- Stiffens the side plate of a demolition arm where two hydraulic cylinders are pinned to it.
- Datum: the arm's inner pivot; x along the arm, z up, y from the arm's middle plane.
- The side plate is 8 mm thick, inner face at y = 82.
- Two bosses of 70 mm diameter pass through it at (390, -55) and (520, -90) and stand 32 mm inward from that face.
- At 250 bar the cylinders load them with 80 kN and 63 kN, largely at their inner ends, so they try to twist the plate.
- Above is the arm's belly plate, underside at z = -1 over the first boss and -4 over the second.
- The side plate's lower edge is rounded at 52 mm radius about the second boss.
- Inward, the cylinder eyes take the space to y = 50.
- The load reverses at every stroke, for years.
- 300 a year, one for each side of the arm.

The trouble is twist: the pins push on the bosses well inside an 8 mm plate, and that plate alone would flex at each stroke. A second plate of 12 mm S355 makes it 20 mm round both bosses. It is laser cut, and welds to the side plate and the bosses as like to like.

Two holes of 70.4 mm let the bosses through with 0.2 mm all round. The outline is a 47 mm round about each, so nearly 12 mm of steel surrounds the hole. At the second boss this ends 5 mm inside the side plate's edge, which leaves a ledge for the weld. At the first it ends 7 mm below the belly plate, close enough for one weld to fill the groove.

Both ends taper to 25 mm rounds, at x = 260 and 610. The stiffness then fades out along the side plate, where a blunt end would start a crack at the weld.

CAD program (build123d, mm):

```python
"""Arm 2 doubler. Welded inside the side plate, above in one groove with the belly, and to the long bosses of cylinders 2 and 3: it takes the twist of their pins.

Drawn flat, with the arm's inner pivot at x = y = 0: x runs along the arm, y upward, and z through the plate's thickness"""

import math
from build123d import *

CYL_2_HEAD = (390, -55)
CYL_3_FOOT = (520, -90)
JAW_PIN = 80
TAIL_PIN = 70
BIG_PIN = 50
PIN = 40
HUB_D = {JAW_PIN: 118, TAIL_PIN: 104, BIG_PIN: 85, PIN: 70}
WELD_GAP = 0.4
ARM_2_DOUBLER_T, ARM_2_DOUBLER_R, ARM_2_DOUBLER_TIPS = 12, 47, [(260, -50, 25), (610, -42, 25)]
CUT = Mode.SUBTRACT


def polar(start, length, angle):
    return start[0] + length * math.cos(math.radians(angle)), start[1] + length * math.sin(math.radians(angle))


def heading(a, b):
    return math.degrees(math.atan2(b[1] - a[1], b[0] - a[0]))


def closed(turns):
    """A face through turns, each one point or the three points of an arc, with straight lines between them."""
    with BuildSketch() as face:
        with BuildLine():
            for turn, following in zip(turns, turns[1:] + turns[:1]):
                if len(turn) == 3:
                    ThreePointArc(*turn)
                if math.dist(turn[-1], following[0]) > 1e-5:
                    Line(turn[-1], following[0])
        make_face()
    only = face.sketch.face()
    return only if only.normal_at().Z > 0 else -only


def hull(*circles):
    """The tangent outline anticlockwise round circles (x, y, radius); a negative radius is a hollow."""
    pairs = zip(circles, circles[1:] + circles[:1])
    leaves = [heading(a, b) - math.degrees(math.acos((a[2] - b[2]) / math.dist(a[:2], b[:2]))) for a, b in pairs]
    turns = []
    for circle, start, end in zip(circles, leaves[-1:] + leaves[:-1], leaves):
        sweep_angle = (end - start) % (360 if circle[2] > 0 else -360)
        turns.append([polar(circle, circle[2], start + f * sweep_angle) for f in (0, 0.5, 1)] if circle[2] else [circle[:2]])
    return closed(turns)


def rounds(d, axis, start, end, points=((0, 0),), mode=Mode.ADD):
    """Round bosses along an axis; the points give the other two coordinates, in the order x, y, z."""
    k, turn = "xyz".index(axis), {"x": (0, 90, 0), "y": (90, 0, 0), "z": (0, 0, 0)}[axis]
    with Locations(*[(*p[:k], (start + end) / 2, *p[k:2]) for p in points]):
        Cylinder(d / 2, abs(end - start), rotation=turn, mode=mode)


def holes(d, axis, start, end, points=((0, 0),)):
    rounds(d, axis, start, end, points, CUT)


def along_z(face, z0, z1, mode=Mode.ADD):
    extrude(Plane.XY.offset(z0) * face, z1 - z0, dir=(0, 0, 1), mode=mode)


def seats(d, t, *points):
    """Holes in a plate for hubs or bosses that are welded in."""
    holes(HUB_D[d] + WELD_GAP, "z", 0, t, points)


with BuildPart() as doubler:
    along_z(hull(ARM_2_DOUBLER_TIPS[0], (*CYL_3_FOOT, ARM_2_DOUBLER_R), ARM_2_DOUBLER_TIPS[1], (*CYL_2_HEAD, ARM_2_DOUBLER_R)), 0, ARM_2_DOUBLER_T)
    seats(PIN, ARM_2_DOUBLER_T, CYL_2_HEAD, CYL_3_FOOT)

result = doubler.part
```
